All heights are from the upper face of the shaft's only bearing.
- Takes the motor's torque from a coupling to three planet gears: 6 N m in normal use, 10 N m from the brake, at 2,930 rpm.
- Planets: 43 teeth, module 0.6, shifted -0.3, on a 17.1 mm radius, from 14.7 to 26.7 mm up. The pinion has 14 teeth, shifted +0.3, and should share its load among all three.
- The planets' carrier turns 27 mm up. Pin heads turn outside a 9.6 mm radius, 12.9 to 14.4 mm up.
- Bearing: 20 mm bore, 12 mm wide, held on the shaft both ways.
- Seal for an 18 mm shaft: 17 to 24 mm down.
- Coupling: 15 mm clamp bore with a 5 mm keyway, 27 to 40 mm down.
- 300 a year.

The pinion's roots are only 7.3 mm across, so there is no room to bore it for a separate shaft. Shaft and pinion are one piece of 16MnCr5: turned, hobbed, case hardened, then ground on the seats and the seal's land.

Between bearing and teeth runs a neck 7 mm thick and 14 mm long. It is thinner than the tooth roots, so the hob runs out freely, and slim enough to flex and let the pinion centre itself among the planets. At 10 N m its torsion is about 150 MPa. A 1 mm fillet eases it into the collar.

The 24 mm collar stops the bearing on one side and a circlip groove holds it on the other. Below, the shaft steps down from 20 to 18 to 15 mm, so the bearing never rubs over the seal's land. A 30° cone leads the lip on. The keyseat is 10 mm long, in the stub that the coupling clamps.

CAD program (CadQuery, mm):

```python
"""Sun shaft. The bearing's shoulder lies at z = 0."""

import math
import cadquery as cq

LEAD_IN = 0.5  # chamfer of hole mouths, bores and spigots
BALL_SEAT_GRIP = 0.01
KEY_W, SUN_KEY_W = 6, 5
KEY_SEAT = {5: 3, 6: 3.5}
BOTTOM_Z = -160
PLATE_T = 10
ACCESS_DEPTH = 33.5
ADAPTER_TOP = BOTTOM_Z - PLATE_T
SUN_BEARING = (20, 42, 12)
INPUT_SEAL = (18, 35, 7)
SEAL_LEAD_IN = 30  # degrees, from a diameter that the lip passes freely, as in DIN 3760
SHAFT_CLIP = (19, 1.3, 1.2)
PRESSURE_ANGLE = 20
STAGE_MODULE = 0.6
SUN_TEETH = 14
STAGE_PLAY = 0.04
STAGE_SHIFT = 0.3  # modules: outward on the sun, inward on planets and ring
SUN_BEARING_TOP, SUN_COLLAR, CLIP_LAND = -139, (24, 1.5), 1.7
SUN_TOP, SUN_W, SUN_NECK_D, SUN_NECK_R = -112.5, 11, 7, 1  # the neck is long enough for the hob to run out, and lets the sun centre itself
SUN_STUB_D = 15
SUN_KEY_L = 10
STUB_PLAY = 0.02
COUPLING_TOP = -166
COUPLING_HUB = 13
SUN_END = COUPLING_TOP - COUPLING_HUB
CLAMP_SCREWS_Z = [COUPLING_TOP - COUPLING_HUB / 2, ADAPTER_TOP - ACCESS_DEPTH]


def polar(radius, angle):
    return radius * math.cos(math.radians(angle)), radius * math.sin(math.radians(angle))


def broken(steps):
    """A turned contour of (diameter, z) corners; a third number chamfers that corner."""
    points = []
    for k, (d, z, *size) in enumerate(steps):
        if not size:
            points.append((d, z))
            continue
        for other in (steps[k - 1], steps[(k + 1) % len(steps)]):
            run = math.hypot((other[0] - d) / 2, other[1] - z)
            points.append((d + (other[0] - d) * size[0] / run, z + (other[1] - z) * size[0] / run))
    return points


def section(steps):
    """Half the section of a turned piece, to be revolved about z."""
    return cq.Workplane("XZ").polyline([(d / 2, z) for d, z in broken(steps)]).close()


def flank(module, teeth, inner, outer, play, shift):
    """Points of one involute flank from radius inner to outer: (radius, degrees from the tooth's middle)."""
    pressure, pitch_r = math.radians(PRESSURE_ANGLE), module * teeth / 2
    base = pitch_r * math.cos(pressure)
    involute = lambda r: math.tan(a := math.acos(min(base / r, 1))) - a
    half = (math.pi / 2 + 2 * shift * math.tan(pressure)) / teeth - play / (2 * pitch_r) + involute(pitch_r)
    start = max(inner, base)
    radii = [start + (outer - start) * (k / 4) ** 1.4 for k in range(5)]
    return [(r, math.degrees(half - involute(r))) for r in ([inner] if inner < base else []) + radii]


def toothed(sketch, points, teeth):
    """Draws the outline of a wheel with those flanks on the workplane, one tooth on +x."""
    step = 360 / teeth
    (root, gap), tip = points[0], points[-1][0]
    sketch = sketch.moveTo(*polar(root, -gap))
    for k in range(teeth):
        rise = [polar(r, k * step - a) for r, a in points]
        fall = [polar(r, k * step + a) for r, a in reversed(points)]
        sketch = (
            sketch.spline(rise[1:], includeCurrent=True)
            .threePointArc(polar(tip, k * step), fall[0])
            .spline(fall[1:], includeCurrent=True)
            .threePointArc(polar(root, (k + 0.5) * step), polar(root, (k + 1) * step - gap))
        )
    return sketch.close()


def gear(sketch, module, teeth, play, shift):
    middle = module * (teeth / 2 + shift)
    return toothed(sketch, flank(module, teeth, middle - 1.25 * module, middle + module + 0.1, play, shift), teeth)


def keyseat(shaft_d, z, width=KEY_W):
    """The plane of a keyseat's floor, on the shaft's -x side."""
    return cq.Plane(origin=(KEY_SEAT[width] - shaft_d / 2, 0, z), xDir=(0, 0, 1), normal=(-1, 0, 0))


def lead_in_length(land, start):
    return (land - start) / 2 / math.tan(math.radians(SEAL_LEAD_IN))


def shifted(steps, origin):
    return [(d, z - origin, *c) for d, z, *c in steps]


SUN_BEARING_Z = SUN_BEARING_TOP - SUN_BEARING[2]
SUN_D = STAGE_MODULE * (SUN_TEETH + 2 + 2 * STAGE_SHIFT)
STUB_D, SUN_SEAT_D, SUN_LAND_D = SUN_STUB_D - STUB_PLAY, SUN_BEARING[0] + BALL_SEAT_GRIP, INPUT_SEAL[0]
SUN_KEY_Z = CLAMP_SCREWS_Z[0] - SUN_BEARING_TOP
SUN_LAND_END, SUN_SEAT_END = COUPLING_TOP + lead_in_length(SUN_LAND_D, SUN_STUB_D), SUN_BEARING_Z - SHAFT_CLIP[1] - CLIP_LAND
SUN_SHAFT = shifted([(0, SUN_END), (STUB_D, SUN_END, LEAD_IN), (STUB_D, COUPLING_TOP), (SUN_LAND_D, SUN_LAND_END), (SUN_LAND_D, SUN_SEAT_END), (SUN_SEAT_D, SUN_SEAT_END, 0.3),
                     (SUN_SEAT_D, SUN_BEARING_Z - SHAFT_CLIP[1]), (SHAFT_CLIP[0], SUN_BEARING_Z - SHAFT_CLIP[1]),
                     (SHAFT_CLIP[0], SUN_BEARING_Z), (SUN_SEAT_D, SUN_BEARING_Z), (SUN_SEAT_D, SUN_BEARING_TOP), (SUN_COLLAR[0], SUN_BEARING_TOP), (SUN_COLLAR[0], SUN_BEARING_TOP + SUN_COLLAR[1], 0.3),
                     (SUN_NECK_D, SUN_BEARING_TOP + SUN_COLLAR[1]), (SUN_NECK_D, SUN_TOP - SUN_W), (SUN_D, SUN_TOP - SUN_W), (SUN_D, SUN_TOP, LEAD_IN), (0, SUN_TOP)], SUN_BEARING_TOP)

top = SUN_TOP - SUN_BEARING_TOP
shaft = section(SUN_SHAFT).revolve(360, (0, 0, 0), (0, 1, 0))
shaft = shaft.edges(cq.selectors.RadiusNthSelector(0)).edges("<Z").fillet(SUN_NECK_R)

tooth_gaps = gear(
    cq.Workplane("XY", origin=(0, 0, top)).circle(SUN_D),
    STAGE_MODULE, SUN_TEETH, STAGE_PLAY, STAGE_SHIFT,
).extrude(-SUN_W)
key_slot = cq.Workplane(keyseat(SUN_STUB_D, SUN_KEY_Z, SUN_KEY_W)).slot2D(SUN_KEY_L, SUN_KEY_W).extrude(SUN_KEY_W)

result = shaft.cut(tooth_gaps).cut(key_slot)
```
